At the front of a robot's elbow, a steel housing holds the crossed roller bearing of the forearm. It needs a cover that keeps the bearing's outer ring in place and carries the shaft's lip seal.

Measure from the housing's front face, forward positive. The housing is 166 across with a 130 bore, chamfered 1 at its mouth, and has eight 5.5 holes on a 153 circle, from 22.5°. The casting 10 mm behind that face has M5 threads, 13 deep, in line with them. The outer ring ends at −2, and a shim lies on it, nominally 0.5 and chosen at assembly. The shaft is 105 across; the seal is 105 x 125 x 8. The forearm turns past at 12, at up to 301°/s.

When the arm points down, 27 kg hangs on this bearing, or 265 N. Held level, the forearm tilts it with 110 N m. Outside there is dust and spatter. We need 1,500 a year.

Nothing rubs on this part, since the seal sits still in it, and 265 N over eight screws is 33 N each; the tilt adds at most 4 × 110 / (8 × 0.153) = 360 N. Aluminium is strong enough and saves weight at the elbow, so I turn it from 6061 and drill it on the mill.

A spigot of 129.96 enters the housing's bore by 1.5 and meets the shim. A shim of just 0.5 would only fill the gap, as 2 - 1.5 = 0.5, and clamp nothing. So the shim is chosen 0.02 to 0.05 thicker than the gap measured, and tightening the cover then clamps the outer ring. Liquid gasket fills what stays open under the flange. The same spigot centres the seal on the shaft. The bore's chamfer takes 1 of its length and its own chamfer 0.3, so only 0.2 guides, and neither chamfer may be cut larger. The seal's seat is 125 across and 8 deep, against a lip with a 118 bore that clears the shaft.

The flange is 166 across, flush with the housing, and 10 thick, which leaves 2 to the forearm. The screw heads therefore sink 6 deep. That leaves 4 under each head, and M5 x 25 screws reach 11 into the casting. Paint protects the outside.

CAD program (CadQuery, mm):

```python
"""J4 seal cover."""

import cadquery as cq

LEAD = 0.5  # lead-in chamfer
PLAY = 0.04
CLEAR = {3: 3.4, 4: 4.5, 5: 5.5, 6: 6.6, 8: 9, 10: 11, 12: 13.5, 16: 18}  # ISO 273
SHIM_T = 0.5
BARREL_D = 166
J4_FLANGE_PCD = 153
J4_SHOULDERS = (98, 118)
RB9016 = (90, 130, 16)

bore_r = J4_SHOULDERS[1] / 2
spigot_r = (RB9016[1] - PLAY) / 2
barrel_r = BARREL_D / 2
recess_r = 125 / 2

# Half section (radius, z), with its chamfers
J4_SEAL_COVER = [
    (bore_r, SHIM_T - 2),
    (spigot_r - 0.3, SHIM_T - 2),
    (spigot_r, SHIM_T - 2 + 0.3),
    (spigot_r, 0),
    (barrel_r - LEAD, 0),
    (barrel_r, LEAD),
    (barrel_r, 10 - LEAD),
    (barrel_r - LEAD, 10),
    (recess_r + 1, 10),
    (recess_r, 10 - 1),
    (recess_r, 2),
    (bore_r, 2),
]

part = cq.Workplane("XZ").polyline(J4_SEAL_COVER).close().revolve(360, (0, 0, 0), (0, 1, 0))

# Counterbored flange screws, half a step off the first axis
result = (
    part.copyWorkplane(cq.Workplane("XY", origin=(0, 0, 10)))
    .polarArray(J4_FLANGE_PCD / 2, 180 / 8, 360, 8)
    .cboreHole(CLEAR[5], 10, 6)
)
```
